Link a servo arm to an aileron's horn. Two go into each model airplane, 120 a year.

Take the centre of the hole in the servo arm as the datum. The hole is 1.03 mm wide and the arm 1.5 mm thick. The horn's swivel stands 45.7 mm away with the aileron neutral. It clamps a straight 1 mm wire with a screw, its body is 4.6 mm across, and the neutral position is set there. The middle of the horn lies 3.2 mm beside the wire's line, on the same side as the arm. The wire's line passes 1.75 mm from the near face of the arm. On the far face sits a keeper 1.5 mm thick, with 0.1 mm of play.

Both ends turn as the servo swings. The force is up to 14 N at stall, in push as well as pull. Play at the arm goes straight into the aileron.

The swivel fixes the wire at 1 mm, so buckling has to be checked: π² × 190,000 × 0.049 / 45.7² = 44 N, three times the stall force. Stainless wire is stiff enough and does not rust. It must be hard-drawn spring wire, though. The middle of the arm lies 1.75 + 0.75 = 2.5 mm beside the wire's line, and that of the horn 3.2 mm, so the stall force also bends the wire. At the horn it is 14 × 3.2 = 45 N mm, and 45 / 0.098 = 460 MPa. In push the wire's bow raises this to some 650 MPa. Soft stainless wire yields at about 210 MPa, hard-drawn wire at over 1,000 MPa.

One square bend makes the end for the arm. Its leg goes straight into the hole with 0.03 mm of play. A Z-bend would need a wider hole to thread it through. The bend's radius is 1.5 mm on the wire's centre line, so it ends 0.25 mm before the arm and cannot jam in the hole.

The leg is 5.5 mm long. Bend, gap, arm, play and keeper use 4.85 mm of it, and the rest takes a drop of glue. The long side measures 51 mm from the leg's axis, about 5 mm past the swivel's centre, which leaves some wire for trimming the neutral.

The model, in build123d:

```python
"""Aileron pushrod.

The origin lies on the axis of the arm's hole, but on the wire's line, 2.5 mm short of the hole's centre.
x runs toward the horn's swivel, and z along the leg into the arm.
"""

import math
from bisect import bisect
from typing import NamedTuple
from build123d import *

EDGE = 0.8  # thickness of every trailing edge
CAMBER, CAMBER_AT = 0.02, 0.4
WING_ROOT = (0, 165, 81, 367, 78, 0.12)
WING_END = (455, 260, 86, 407, 86, 0.12)
TIP_X = WING_END[0]
AILERON_X, AILERON_LINK_X, KNUCKLE_X, AILERON_CHORD, AILERON_NOSE = 230, 271, 342, 28.5, 3.5
HORN_EYE = (0.5, 10.5)
WIRE_D, WIRE_BEND, WIRE_LEG, WIRE_TAIL = 1, 1.5, 5.5, 5
SERVO_WIDE = 12.2
ARM_RADIUS, ARM_THICK, ARM_TOP = 13.5, 1.5, 15
LINK_Z = ARM_TOP - ARM_THICK - WIRE_BEND - 0.25  # where the pushrod passes the servo: its bend stays clear of the arm's hole
WING_SERVO_Y = 318
BAY_Y = (-27, 19.5)
TRAY_THICK = 1


def between(rows, at):
    """The row at a place between the given ones."""
    k = min(max(bisect([r[0] for r in rows], at), 1), len(rows) - 1)
    t = (at - rows[k - 1][0]) / (rows[k][0] - rows[k - 1][0])
    return tuple(a + (b - a) * t for a, b in zip(rows[k - 1], rows[k]))


def root_of(f, low, high):
    """Where f changes its sign between low and high."""
    for _ in range(50):
        mid = (low + high) / 2
        low, high = (mid, high) if (f(mid) > 0) == (f(low) > 0) else (low, mid)
    return low


def half_thick(u, chord, ratio):
    """Half the thickness of a NACA four-digit section at the fraction u of its chord."""
    return 5 * ratio * chord * (0.2969 * math.sqrt(u) - 0.126 * u - 0.3516 * u ** 2 + 0.2843 * u ** 3 - 0.1036 * u ** 4) + EDGE / 2 * u


def mean_line(u, camber):
    return camber * (1 - ((u - CAMBER_AT) / (CAMBER_AT if u < CAMBER_AT else 1 - CAMBER_AT)) ** 2)


def wing_station(x):
    return (x, *between([WING_ROOT, WING_END], abs(x))[1:])


def wing_z(x, y, way=0):
    """Height of the wing's mean line (way 0), upper skin (1) or lower skin (-1)."""
    _, lead_y, lead_z, trail_y, trail_z, ratio = wing_station(x)
    chord = trail_y - lead_y
    u = min((y - lead_y) / chord, 1)
    return lead_z + (trail_z - lead_z) * u + mean_line(u, CAMBER) * chord + way * half_thick(u, chord, ratio)


def turned(y, z, angle):
    c, s = math.cos(math.radians(angle)), math.sin(math.radians(angle))
    return Vector(0, y * c - z * s, y * s + z * c)


def sided(v, side):
    """A point or direction of the left side (1), or its image on the right (-1)."""
    v = Vector(v)
    return Vector(side * v.X, v.Y, v.Z)


class Control(NamedTuple):
    """A control surface's hinge, the servo that works it, and the four-bar linkage between them."""
    hinge: Plane
    servo: Plane
    nose: float
    chord: float

    def eye(self, angle):
        return self.hinge.from_local_coords(turned(*HORN_EYE, angle))

    def arm_eye(self, swing):
        return self.servo.from_local_coords(Vector(LINK_Z, 0, 0) + turned(0, ARM_RADIUS, swing))

    def link(self):
        return (self.eye(0) - self.arm_eye(0)).length

    def swing(self, angle):
        """The servo's angle for a deflection of the surface."""
        return root_of(lambda swing: (self.eye(angle) - self.arm_eye(swing)).length - self.link(), -70, 70)

    def station(self, x):
        """How far along the hinge it passes x."""
        return (x - self.hinge.origin.X) / self.hinge.x_dir.X

    def on_hinge(self, along):
        return self.hinge.from_local_coords((along, 0, 0))


def aileron_control():
    def hinge_at(x):
        y = wing_station(x)[3] - AILERON_CHORD
        return Vector(x, y, wing_z(x, y))

    along = (hinge_at(TIP_X) - hinge_at(AILERON_X)).normalized()
    origin = hinge_at(AILERON_X) + along * ((AILERON_LINK_X - AILERON_X) / along.X)
    aft = Vector(KNUCKLE_X, *wing_station(KNUCKLE_X)[3:5]) - hinge_at(KNUCKLE_X)
    level = Vector(0, 0, 1).cross(along).normalized()
    spot = origin - along * LINK_Z
    spot += level * ((WING_SERVO_Y - spot.Y) / level.Y)
    front, back = (Vector(p.X, p.Y, wing_z(p.X, p.Y, -1)) for p in (spot + level * y for y in BAY_Y))
    up = along.cross(back - front).normalized()
    under = front + (back - front) * (BAY_Y[0] / (BAY_Y[0] - BAY_Y[1])) + up * (TRAY_THICK + SERVO_WIDE / 2)
    under += along * (spot - under).dot(along)
    return Control(Plane(origin, along, along.cross(aft)), Plane(under, along, up), AILERON_NOSE, AILERON_CHORD)


AILERON = aileron_control()


def pushrod_length(control):
    return round(control.link()) + WIRE_TAIL


def along(point, way, side=1):
    """Puts a piece's z axis through point along way."""
    return Plane(sided(point, side), z_dir=sided(way, side)).location


control = AILERON

with BuildPart() as wire:
    with BuildLine(Plane.XZ) as path:
        FilletPolyline((pushrod_length(control), 0), (0, 0), (0, WIRE_LEG), radius=WIRE_BEND)
    with BuildSketch(Plane.YZ.offset(pushrod_length(control))):
        Circle(WIRE_D / 2)
    sweep(path=path.line)

result = wire.part
```
